Behind each middle finger of a robot hand, the palm's frame ends in a blunt tooth. A small cap should close it and fill the space up to the finger's root.

- The tooth's top is flat over 9 mm, with rounded corners beside that, and lies 4.2 mm above the pivot that the finger spreads on.
- It is made up of a frame 3 mm thick and a cover plate 2.5 mm thick behind it, whose rear edge has a 0.9 mm chamfer. The frame has two holes, 1.5 mm across and 1.7 mm deep, at 2.6 mm each side of the middle.
- The root's flat underside is 11 mm wide and 10.6 mm above the pivot. Below it, the root's upright back stands 0.3 mm in front of the frame. The root tilts 10° each way about that pivot and must never touch the cap.
- No load but a passing touch.
- 400 a year, and no tooling.

The tilting root decides the shape. At 10° its underside drops to 10.6 / cos 10° − x · tan 10° above the pivot at a distance x from the middle. A block with straight sides, 5.2 mm each way and 9.6 mm above the pivot, could be hit: only 9.85 mm is free there, and the 0.25 mm between them is less than the 0.3 mm that sintering and glue can take.

So the cap tapers. It is 10.4 mm wide at its foot and 6.8 mm at its top, 5.4 mm higher. At that top edge the underside is still 10.16 mm up, which leaves 0.56 mm. The rear face slopes forward as well, from the cover plate to the upper edge.

Two pegs, 1.2 mm thick and 1.5 mm long, drop into the frame's holes and place it for gluing. With slopes on three sides, no load and no tooling, sintered PA12 suits it. A slot 1.8 mm wide runs up the rear face.

Sintering is true to about 0.2 mm and the glue can lift the cap by 0.1 mm. With its top 10 mm above the pivot, the cap would have 0.16 mm over its top edge, which can become a rub of 0.14 mm. At 9.6 mm it has 0.56 mm; sintering, glue and the pegs' play sideways (0.25 mm · tan 10° = 0.04 mm) take 0.34 mm of that, and 0.22 mm stays free.

A peg of 1.4 mm can come out at 1.6 mm, and then does not enter its hole; one of 1.2 mm comes out at 1.4 mm at most. As these can sit up to 0.25 mm off the middle of their holes, one forward and the other back, the cap can be glued on askew, with one end of its front face 0.47 mm too far forward; sintering can add 0.2 mm. Flush with the frame, the front face would have only 0.3 mm for these 0.67 mm. So it stands 0.5 mm further back, 0.8 mm from the root, and 0.13 mm stays free.

CAD program (build123d, mm):

```python
"""Inner pedestal. x counts from its middle; z points up, with the finger's pivot at z = 126; y points forward, with the frame's front at y = -23.5."""

from math import acos, sin, tan
from build123d import *

PITCH = 25.2
OUTER_Z = 120
INNER_Z = 126
PLATE_Y = -29
FRAME_Y = -26.5
INNER_Y = -23.5
PLATE_BEVEL = 0.9
PEDESTALS = {"Inner pedestal": (0.5 * PITCH, 130.2, INNER_Z + 9.6, 5.2), "Outer pedestal": (37, 127.3, OUTER_Z + 10, 4.4)}  # x, foot, top and half width
PEDESTAL_TOP, PEDESTAL_SLOT, PEDESTAL_PEG = (3.4, -26.8), 1.8, (2.6, 1.2, 1.5)  # half width and rear edge of the top
PEDESTAL_INSET = 0.5  # from the frame's front back to the pedestal's, for the play of its pegs
X, Y, Z = Vector(1, 0, 0), Vector(0, 1, 0), Vector(0, 0, 1)
CUT = Mode.SUBTRACT


def outline(corners):
    """A polygon through (u, v); a third number rounds that corner."""
    points, edges, ends = [Vector(*c[:2]) for c in corners], [], []
    for k, corner in enumerate(corners):
        p, r = points[k], corner[2] if len(corner) > 2 else 0
        a, b = (points[k - 1] - p).normalized(), (points[(k + 1) % len(points)] - p).normalized()
        half = acos(max(-1, min(1, a.dot(b)))) / 2
        ends.append((p + a * (r / tan(half)), p + b * (r / tan(half))))
        if r:
            edges.append(Edge.make_three_point_arc(ends[-1][0], p + (a + b).normalized() * (r / sin(half) - r), ends[-1][1]))
    edges += [Edge.make_line(a[1], b[0]) for a, b in zip(ends, ends[1:] + ends[:1]) if (a[1] - b[0]).length > 1e-6]
    face = Face(Wire(edges))
    return Sketch([face if face.normal_at().Z > 0 else -face])


def box(u0, u1, v0, v1, r=0):
    return outline([(u0, v0, r), (u1, v0, r), (u1, v1, r), (u0, v1, r)])


def ring(u, v, d):
    return Sketch([Face(Wire.make_circle(d / 2, Plane((u, v, 0))))])


def prism(sketch, axis, a, b, mode=Mode.ADD):
    """Extrudes a sketch from a to b: along x it is drawn in (y, z), along y in (x, z), along z in (x, y)."""
    plane, way = {"x": (Plane.YZ.offset(a), X), "y": (Plane.XZ.offset(-a), Y), "z": (Plane.XY.offset(a), Z)}[axis]
    extrude(plane * sketch, amount=abs(b - a), dir=way * (1 if b > a else -1), mode=mode)


def pegs(x):
    return [(x + side * PEDESTAL_PEG[0], (FRAME_Y + INNER_Y) / 2) for side in (1, -1)]


name = "Inner pedestal"

(_, foot, top, half), (crown, edge), (_, d, long) = PEDESTALS[name], PEDESTAL_TOP, PEDESTAL_PEG
rear, front, slot = PLATE_Y + PLATE_BEVEL / 2, INNER_Y - PEDESTAL_INSET, PEDESTAL_SLOT / 2
with BuildPart() as part:
    loft([Plane.XY.offset(foot) * box(-half, half, rear, front, 0.3), Plane.XY.offset(top) * box(-crown, crown, edge, front, 0.3)])
    prism(box(-slot, slot, foot + 0.8, top - 0.6, 0.4), "y", PLATE_Y, edge + 0.4, CUT)
    for spot in pegs(0):
        prism(ring(*spot, d), "z", foot - long, foot)

result = part.part
```
